- Two side plates guide a vertical ram between them and are open at the front. This part joins them there, once at the top end and once at the bottom, and the ram's rubber buffers land on it.
- Datum: midway between the plates' outer faces, at their front edges.
- Plates: at least 15 mm thick, 150 mm over their outer faces. Their corners may be cut back up to 28 mm deep and 25 mm high to seat the part. An M6 thread can go into each seat.
- The ram's front face passes 30 mm behind the datum.
- Buffers: 30 mm in diameter, centred 10 mm back. At the top there are two, 19 mm either side of the middle; at the bottom one, in the middle.
- Load: about 2.5 kN from each buffer, toward the seats.
- Nothing may stand out from the plates. 200 a year.

The part is a short beam struck by rubber, and it should pass the blow to the side plates without loading its screws. Laid into the plates' corners, it is pressed onto its seats by the buffers, and the screws only hold it there.

Sawn 6061-T6 flat bar, 25 mm deep and 20 mm high, needs no milling of its faces. The worst case is the top: 2.5 kN at 19 mm from the middle, with supports at 67.5 mm, makes 121 N m. The section modulus is 25 × 20² / 6 = 1,667 mm³, so the stress is 73 MPa, under a third of yield.

A depth of 25 mm leaves 5 mm to the moving ram. The length of 150 mm ends flush with the plates' outer faces.

One 6.6 mm hole at each end sits 7.5 mm inside its plate's outer face. The counterbores are 6.5 mm deep and sink the heads. The same bar serves top and bottom, and is anodised.

CAD program (build123d, mm):

```python
"""Tie bar. Joins the side plates at one end of the open front; the ram's buffers land on it, and press it onto its seats.

The origin lies on the seats' level, 12.5 mm behind the brief's datum; z points from the seats to the screw heads, so up at the top end and down at the bottom.
"""

from build123d import *

DOWN = (0, 0, -1)
ON = (Align.CENTER, Align.CENTER, Align.MIN)
SIDES = (-1, 1)
CLEAR = {4: 4.5, 5: 5.5, 6: 6.6, 8: 9, 16: 17.5}
COUNTERBORE = {4: 8, 5: 10, 6: 11, 8: 14}
SINK = {4: 4.5, 5: 5.5, 6: 6.5, 8: 8.5}
BLOCK_H = 30
RAM = 60
SIDE_T = 15
SIDE_X = RAM / 2 + BLOCK_H  # the side plates' inner faces
SIDE_MID, SIDE_OUT = SIDE_X + SIDE_T / 2, SIDE_X + SIDE_T
TIE_L, TIE_H, TIE_T = 2 * SIDE_OUT, 20, 25  # let into the side plates' corners, flush all round


def facing(points, way):
    """A place at each point, with z along way."""
    return [Location(Plane(origin=point, z_dir=way)) for point in points]


def drilled(points, way, d, depth):
    with Locations(*facing(points, way)):
        Cylinder(d / 2, depth, align=ON, mode=Mode.SUBTRACT)


def counterbored(points, way, thread, through, sink=None):
    drilled(points, way, CLEAR[thread], through)
    drilled(points, way, COUNTERBORE[thread], sink or SINK[thread])


TIE_HOLES = [(a * SIDE_MID, 0, TIE_H) for a in SIDES]

with BuildPart() as bar:
    Box(TIE_L, TIE_T, TIE_H, align=ON)
    counterbored(TIE_HOLES, DOWN, 6, TIE_H)

result = bar.part
```
